The core of a small motor's rotor carries two rings of eight magnets and closes their field behind them.

- Core length: 35 mm. Each ring of magnets covers half of it.
- To reduce cogging, the rings must stand 7.5 degrees apart.
- Shaft: 10.03 mm, with a keyway 2 mm wide whose floor is 4.215 mm from the axis.
- Magnets: curved inside to 7.03 mm radius and glued on, 45 degrees apart. The gap between two neighbours is 0.9 mm wide, and their edges are 1.3 mm high. They must find their places without a jig.
- Field: about 1 T under a pole 5.5 mm wide.
- Torque: 0.95 N m at peak, over the whole core.
- Speed: up to 4,500 rpm, at about 100 °C.
- 20,000 cores a year, with as few tools as possible.

I build the core from 70 sheets of 0.5 mm electrical steel, 1.4 million a year from one compound die. The die cuts bore and rim in one stroke, so they are concentric.

The sheet is a ring of 14 mm outside and 10.09 mm inside, which leaves 0.03 mm all round for bonding to the shaft. Half of a pole's field, 1 T x 2.75 mm, passes along a ring 1.95 mm deep, so the steel works at about 1.4 T, below saturation.

Eight nibs, 0.8 mm wide and 0.5 mm high, stand in the gaps between the magnets and space them. They stay well below the magnets' edges.

The key is 1.9 mm wide and clears the keyway's floor by 0.1 mm. It stands 3.75 degrees off the middle of a pole. If half of the sheets are turned over, their poles move to the other side of the key, and the two rings come out 7.5 degrees apart. One stamping and one straight keyway give the offset.

The model, in CadQuery:

```python
"""Rotor lamination. Its key stands half the skew off a pole, so the stack's two halves are one stamping, turned over."""

import cadquery as cq

SHEET_T = 0.5
POLES = 8
POLE_ANGLE = 360 / POLES
SKEW = 7.5
CORE_D = 14
GLUE_GAP = 0.03
NIB_W, NIB_H = 0.8, 0.5
SEAT_BORE = 10  # of two balance rings, which sit on the same shaft at the core's ends
SEAT_D = SEAT_BORE + 0.03  # the shaft; the rings are pressed on it, the core is bonded
KEY_W, KEY_DEPTH = 2, 0.8

# nibs that space the magnets
nibs = (
    cq.Workplane("XY")
    .polarArray(CORE_D / 2, 90 + SKEW / 2 + POLE_ANGLE / 2, 360, POLES)
    .rect(2 * NIB_H, NIB_W)
    .extrude(SHEET_T)
    .edges("|Z")
    .fillet(0.25)
)

key = (
    cq.Workplane("XY")
    .center(0, SEAT_D / 2 + 0.1)
    .rect(KEY_W - 0.1, 2 * KEY_DEPTH)
    .extrude(SHEET_T)
    .edges("|Z")
    .fillet(0.25)
)

lamination = (
    cq.Workplane("XY")
    .circle(CORE_D / 2)
    .circle(SEAT_D / 2 + GLUE_GAP)
    .extrude(SHEET_T)
    .union(nibs)
    .union(key)
)

result = lamination
```
